Five sprung contact jaws sit in an insulating base, and this cap must trap them and insulate their tops at 480 V. Datum: middle of the cap's underside, x along the busway, y across.

- Base: four M4 screws at ±20, ±81; six barriers 50 x 4 at 28 pitch, standing 22 up from the underside.
- Jaws: y -56 to 56 at 28 pitch. Each has an upright tab 7 wide, 14 high, at x 17 for the outer two and -17 for the middle three, and floats 1.25 either way in x. The jaw at y 56 sits 6 lower. Plugging in pushes each up with about 75 N.
- Leads: 10 mm2, welded to the tabs and fed up through the cap. The middle three fan out to terminals at 35 pitch, at x -57 and 38 up. In a fault, neighbours push apart with up to 860 N.
- Room: a breaker face at x -34; a guard 97 wide inside, its skirts ending 16.5 up.

2,000 a year.

BMC, a glass-filled thermoset, insulates, stands arcs and doesn't creep under the screws. Compression moulding gives the barriers' slots, ribs and collars in one shot; the walls, apart from the screw holes, have 1 degree of draft and nothing is undercut.

The plate is 62 x 178 x 4. Slots 0.7 oversize pass the barriers. Two ribs, 12 high, carry the jaws' 375 N to the screws and stop 0.5 under the guard. Collars round 13.5 x 10 windows shroud each tab, with room for its float, and back it in a fault. A 6 mm pad underneath holds down the lower jaw.

A comb stands on the rib beside the breaker and reaches 48 above the plate. Its three slots are at 30 pitch, which is where leads fanning from 28 to 35 cross it. The end fingers are the weak spot: 860 N at mid-slot on one alone gives 860 x 10 / 90 = 96 MPa, about what BMC stands. The leads' ends share that load, but only a fault test can settle it.

CAD program (CadQuery, mm):

```python
"""Stab cap."""

import cadquery as cq

CLEAR = {4: 4.5, 5: 5.5, 6: 6.6}  # clearance holes
STAB_PITCH = 28
EARTH_LEAD = 6
DRAFT = 1
STAB_Y = [k * STAB_PITCH for k in (-2, -1, 0, 1, 2)]  # neutral, C, B, A, earth
STAB_AT = list(zip(STAB_Y, (1, -1, -1, -1, 1)))  # the phases face the breaker, for short leads
JAW_T = 1.5
JAW_W = 16
JAW_EAR_W = 7
JAW_TAB = 18
FLANGE_L = 62
FLANGE_W = 178
CAP_T = 4
CAP_RIB_L, CAP_RIB_H, CAP_RIB_PITCH, WINDOW_L, WINDOW_W = 168, 12, 57, 13.5, 10
COMB_L, COMB_H, COMB_PITCH, COMB_SLOT_W, COMB_SLOT_DEEP = 94, 48, 30, 7, 20
FIN_L = 50
FIN_T = 4
STAB_SCREWS = [(x, y) for x in (-20, 20) for y in (-81, 81)]


def rounded_rects(points, length, width, radius):
    return cq.Sketch().push(points).rect(length, width).reset().vertices().fillet(radius)


def drafted(z, sketch, height):
    return cq.Workplane("XY", origin=(0, 0, z)).placeSketch(sketch).extrude(height, taper=DRAFT)


def stab_plate(t):
    return (
        drafted(t, rounded_rects([(0, 0)], FLANGE_L, FLANGE_W, 5), -t)
        .pushPoints(STAB_SCREWS)
        .hole(CLEAR[4])
    )


tabs = [(side * (JAW_TAB - JAW_T), y) for y, side in STAB_AT]
cap = stab_plate(CAP_T)

# slots for the barriers
barriers = [(0, (k - 2.5) * STAB_PITCH) for k in range(6)]
cap = cap.cut(drafted(CAP_T, rounded_rects(barriers, FIN_L + 0.7, FIN_T + 0.7, 1.5), -CAP_T))

# ribs carry the push of the bus tabs to the screws
ribs = [(-CAP_RIB_PITCH / 2, 0), (CAP_RIB_PITCH / 2, 0)]
cap = cap.union(drafted(CAP_T, rounded_rects(ribs, FIN_T, CAP_RIB_L, 1.5), CAP_RIB_H))

# collars shroud the jaws' tabs, and back them in a short circuit
collars = rounded_rects(tabs, WINDOW_L + 2 * FIN_T, WINDOW_W + 2 * FIN_T, 1.5)
cap = cap.union(drafted(CAP_T, collars, CAP_RIB_H))
windows = rounded_rects(tabs, WINDOW_L, WINDOW_W, 1.5)
cap = cap.cut(drafted(CAP_T + CAP_RIB_H, windows, -CAP_T - CAP_RIB_H))

# a comb braces the three phase leads
comb = rounded_rects([(-CAP_RIB_PITCH / 2, 0)], FIN_T, COMB_L, 1.5)
cap = cap.union(drafted(CAP_T, comb, COMB_H))
comb_slots = (
    cq.Workplane("XY", origin=(0, 0, CAP_T + COMB_H))
    .pushPoints([(-CAP_RIB_PITCH / 2, k * COMB_PITCH) for k in (-1, 0, 1)])
    .rect(2 * FIN_T, COMB_SLOT_W)
    .extrude(-COMB_SLOT_DEEP, taper=DRAFT)
)
cap = cap.cut(comb_slots)

# holds the earth jaw down
earth_pad = rounded_rects([(0, STAB_Y[-1])], JAW_W, JAW_EAR_W - 1, 1.5)
cap = cap.union(drafted(0, earth_pad, -EARTH_LEAD))

result = cap
```
